A planetary gear stage in a leg drive needs its planet wheels. Three run in each stage, between a central sun and a fixed ring.

- Sun: 18 teeth; ring: 78 teeth. Both module 0.5, 20° pressure angle.
- The planet's centre runs 12 mm from the sun's axis.
- It carries a pressed-in plain bush, 5.53 mm outside and 4 mm long, which turns on a fixed pin.
- Space along the axis, between a cover and the carrier: 4.7 mm.
- The sun brings 0.6 N m at its peak, shared by the three planets and reversing with every step.
- The planet turns on its pin at up to 1,250 rpm.
- Greased and enclosed.
- 18,000 a year.

Sun and ring leave one tooth count: (78 − 18) / 2 = 30, so the pitch circle is 15 mm and the tips reach 16 mm. The teeth are cut 0.03 mm thinner than nominal, for backlash.

Each mesh carries 0.6 / (3 × 0.0045) = 44 N. On a 4 mm face that is about 62 MPa at the planet's tooth root. It comes from both sides, since a planet's teeth push on sun and ring in turn. The stress is low; wear over many steps asks for the hard surface. The wheel is hobbed from 16MnCr5, case hardened and ground.

The 4 mm width matches the bush and leaves 0.7 mm of the axial space free. The 5.5 mm bore holds the bush with a 0.03 mm press and leaves a rim of 4.1 mm under the teeth.

The part in build123d (millimetres):

```python
"""First planet."""

import math
from build123d import *

MODULE = 0.5
PLANET_TEETH = 30
BACKLASH = 0.03
STAGE_1 = (29, 33)
PLANET_BUSH = 5.5


def sin(degrees):
    return math.sin(math.radians(degrees))


def cos(degrees):
    return math.cos(math.radians(degrees))


def tan(degrees):
    return math.tan(math.radians(degrees))


def polar(radius, angle):
    return radius * cos(angle), radius * sin(angle)


LOW = (Align.CENTER, Align.CENTER, Align.MIN)


def teeth(count, addendum=1.0, dedendum=1.25, backlash=BACKLASH):
    """Involute teeth of 20 degrees, the first on +X: each flank as three points, by turns from root to tip and from tip to root."""
    pitch = MODULE * count / 2
    base, root, tip = pitch * cos(20), pitch - dedendum * MODULE, pitch + addendum * MODULE

    def half(r):
        pressure = math.acos(min(base / r, 1))
        return math.degrees((math.pi * MODULE / 2 - backlash) / 2 / pitch + tan(20) - math.radians(20) - math.tan(pressure) + pressure)

    radii = (root, (max(root, base) + tip) / 2 - 0.1 * MODULE, tip)
    return [[polar(r, 360 * k / count + way * half(r)) for r in radii[::-way]] for k in range(count) for way in (-1, 1)]


def gear(count):
    flanks = teeth(count)
    lands = [Edge.make_line(a[-1], b[0]) for a, b in zip(flanks, flanks[1:] + flanks[:1])]
    return Face(Wire([edge for flank, land in zip(flanks, lands) for edge in (Edge.make_three_point_arc(*flank), land)]))


width = STAGE_1[1] - STAGE_1[0]

with BuildPart() as wheel:
    extrude(gear(PLANET_TEETH), width, dir=(0, 0, 1))
    Cylinder(PLANET_BUSH / 2, width, align=LOW, mode=Mode.SUBTRACT)

result = wheel.part
```
